- Backbone of a belt-driven axis with 300 mm travel in a bench robot. One lies flat under the table, one stands on edge as the gantry beam. 400 a year.
- Datum: centre of the back face; x along, u across, v out from the back.
- End walls 450 apart: M5 bolts at u ±42, v 6.5 and 22.5; 4 mm dowels at u ±42, v 14.5.
- Two rails, 15 wide, 440 long: u ±27, seats at v 27, M3 screws at 40 pitch, entering 6.5. Their blocks are 32 wide, from v 31 up. Carriage underside at v 43.
- Motor on the back at x 194: pilot 38.1, four M4 at 47.14 square.
- Belt and pulleys: 23 wide, v 8 to 27.
- Idler fork, 20 wide, from 28 behind its axis to 7 ahead of it: axis at x −188.5, foot at v 3, M4 locking screw 21 behind the axis; slides 3 outward, 7 inward.
- Cable tray on the back: M3 at u 33, x 0 and ±140.
- Load at mid-span: 150 N flat; 180 N with 20 N m on edge.

Milling this from solid would cut a 5 kg billet down to 2 kg, so it is extruded in 6063-T6, and only the seats, ends, holes and one pocket are machined.

The section is a trough for the belt between two hollow shoulders. Each cell leaves 7 mm of metal under its rail, enough for the 6.5 mm of screw, and a solid strip 10.5 mm wide outside it for the end bolts and dowels. The walls rise to v 42, 1 mm short of the carriage.

Lying flat, the section has about 190,000 mm⁴, so 150 N at mid-span bends it by 150 × 450³ / (48 × 69,000 × 190,000) = 0.02 mm.

Both rail seats are milled in one set-up, each with a 1.5 mm shoulder that lines up its rail. A pocket 20.2 mm wide guides the fork, and a 15 mm slot lets its locking screw follow.

The part in build123d (millimetres):

```python
"""Axis channel."""

import math
from build123d import *

PITCH = {3: 0.5, 4: 0.7, 5: 0.8, 6: 1.0}
CLEAR = {3: 3.4, 4: 4.5, 5: 5.5, 6: 6.6}
LEAD_IN = 0.4
DIE_R = 0.5  # corners of extrusions
DOWEL = 4
AXIS_L, AXIS_W, AXIS_H, AXIS_WALL, AXIS_BACK = 450, 97, 42, 5, 6
AXIS_END = AXIS_L / 2
SEAT_V, SHOULDER, RAIL_U = 27, 1.5, 27
RAIL_15 = dict(w=15, h=10, pitch=40, length=440, top=16, gap=4, block=(42.1, 32), holes=(20, 25), deep=4)  # MGN15C
END_BOLTS = [(u, v) for u in (-42, 42) for v in (6.5, 22.5)]
END_DOWELS = [(-42, 14.5), (42, 14.5)]
NEMA_PITCH = 47.14
NEMA_PILOT = 38.1
BELT_PITCH = 3
BELT_TEETH = 275
PULLEY_TEETH = 20
MOTOR_X = 194
IDLER_X = MOTOR_X - (BELT_TEETH - PULLEY_TEETH) * BELT_PITCH / 2
FORK_W = 20
FORK_V = 3
FORK_LOCK = 21
CHAIN_TRAY_SCREW_X = (-140, 0, 140)
CHAIN_TRAY_U = 33
UP = (0, 0, 1)
DOWN = (0, 0, -1)
RIGHT = (1, 0, 0)
BACK = (0, 1, 0)
ADD, CUT = Mode.ADD, Mode.SUBTRACT
HANG = (Align.CENTER, Align.CENTER, Align.MAX)


def facing(side, points):
    """Places on a face that looks toward side."""
    return [Location(Plane(p, z_dir=side)) for p in points]


def level(points, z):
    return [(x, y, z) for x, y in points]


def corners(a, b, at=(0, 0)):
    return [(at[0] + i * a / 2, at[1] + j * b / 2) for i in (-1, 1) for j in (-1, 1)]


def both_sides(half):
    """A symmetric outline from its right half."""
    return half + [(-x, y) for x, y in reversed(half)]


def block(x0, x1, y0, y1, z0, z1, mode=ADD):
    with Locations(((x0 + x1) / 2, (y0 + y1) / 2, (z0 + z1) / 2)):
        Box(abs(x1 - x0), abs(y1 - y0), abs(z1 - z0), mode=mode)


def holes(side, points, d, depth, sink=0):
    with Locations(*facing(side, points)):
        Cylinder(d / 2, depth, align=HANG, mode=CUT)
        if sink:
            Cone(d / 2, sink / 2, (sink - d) / 2, align=HANG, mode=CUT)


def seat(side, points, d, depth):
    """A bore with a lead-in."""
    holes(side, points, d, depth, d + 2 * LEAD_IN)


def jig_reamed(side, points, d, depth):
    """Blind, and reamed down to the drill's point."""
    seat(side, points, d, depth)
    with Locations(*facing(side, [Vector(p) - Vector(side) * depth for p in points])):
        Cone(0, d / 2 - 0.1, 0.3 * (d - 0.2), align=HANG, mode=CUT)


def tapped(side, points, m, depth, pitch=None):
    """A blind thread over its tap drill."""
    pitch = pitch or PITCH[m]
    holes(side, points, m, depth)
    holes(side, points, round((m - pitch) * 20) / 20, depth + 2 * pitch)


def outline(points, r=0, radii=None, voids=()):
    """A polygon with corners of radius r; radii gives single corners their own."""
    with BuildSketch() as sketch:
        for loop in (points, *voids):
            turn = sum(a[0] * b[1] - a[1] * b[0] for a, b in zip(loop, loop[1:] + loop[:1]))
            Polygon(*(loop if turn > 0 else loop[::-1]), align=None, mode=ADD if loop is points else CUT)
        wanted = {p: (radii or {}).get(p, r) for loop in (points, *voids) for p in loop}
        for size in sorted(set(wanted.values()) - {0}, reverse=True):
            fillet([v for v in sketch.vertices() if any(s == size and math.dist(p, (v.X, v.Y)) < 1e-6 for p, s in wanted.items())], size)
    return sketch.sketch


def rounded(w, d, r, at=((0, 0),)):
    with BuildSketch() as sketch:
        with Locations(*at):
            RectangleRounded(w, d, r)
    return sketch.sketch


def slots(length, w, at=((0, 0),), angle=0):
    with BuildSketch() as sketch:
        with Locations(*at):
            SlotOverall(length, w, rotation=angle)
    return sketch.sketch


def pad(sketch, start, end, along="z", mode=ADD):
    """Extrudes a sketch between two levels: an x-y sketch along z, an x-z sketch along y, a y-z sketch along x."""
    plane, way = {"z": (Plane.XY.offset(start), UP), "y": (Plane.XZ.offset(-start), BACK), "x": (Plane.YZ.offset(start), RIGHT)}[along]
    extrude(plane * sketch, amount=end - start, dir=way, mode=mode)


def rail_holes(rail):
    count = (rail["length"] - 12) // rail["pitch"] + 1
    return [(k - (count - 1) / 2) * rail["pitch"] for k in range(count)]


def axis_section():
    out, trough, shelf = AXIS_W / 2, RAIL_U - RAIL_15["w"] / 2, SEAT_V + SHOULDER
    void = [(28, 5), (34, 5), (38, 9), (38, 20), (23.5, 20), (23.5, 15.5), (28, 11)]
    return outline(both_sides([(out, 0), (out, AXIS_H), (out - AXIS_WALL, AXIS_H), (out - AXIS_WALL, shelf), (trough, shelf), (trough, AXIS_BACK)]),
                   DIE_R, voids=[void, [(-u, v) for u, v in void]])


edge = RAIL_U + RAIL_15["w"] / 2
with BuildPart() as channel:
    pad(axis_section(), -AXIS_END, AXIS_END, "x")
    block(-AXIS_END, AXIS_END, -edge, edge, SEAT_V, AXIS_H, CUT)  # rail seats with their shoulders
    holes(UP, [(x, u, SEAT_V) for x in rail_holes(RAIL_15) for u in (-RAIL_U, RAIL_U)], 3, 8)
    seat(DOWN, [(MOTOR_X, 0, 0)], NEMA_PILOT + 0.1, AXIS_BACK + 1)
    tapped(DOWN, level(corners(NEMA_PITCH, NEMA_PITCH, (MOTOR_X, 0)), 0), 4, 8.1)
    pad(rounded(54, FORK_W + 0.2, 4.5, [(IDLER_X - 8, 0)]), FORK_V, AXIS_BACK, mode=CUT)  # guides the idler fork
    pad(slots(15, CLEAR[4], [(IDLER_X - FORK_LOCK + 2, 0)]), 0, FORK_V, mode=CUT)  # 7 of slack lets the pulley's flange through the belt
    holes(DOWN, [(x, CHAIN_TRAY_U, 0) for x in CHAIN_TRAY_SCREW_X], 3, AXIS_BACK)
    for s in (-1, 1):
        tapped((s, 0, 0), [(s * AXIS_END, u, v) for u, v in END_BOLTS], 5, 12)
        jig_reamed((s, 0, 0), [(s * AXIS_END, u, v) for u, v in END_DOWELS], DOWEL + 0.05, 6)

result = channel.part
```
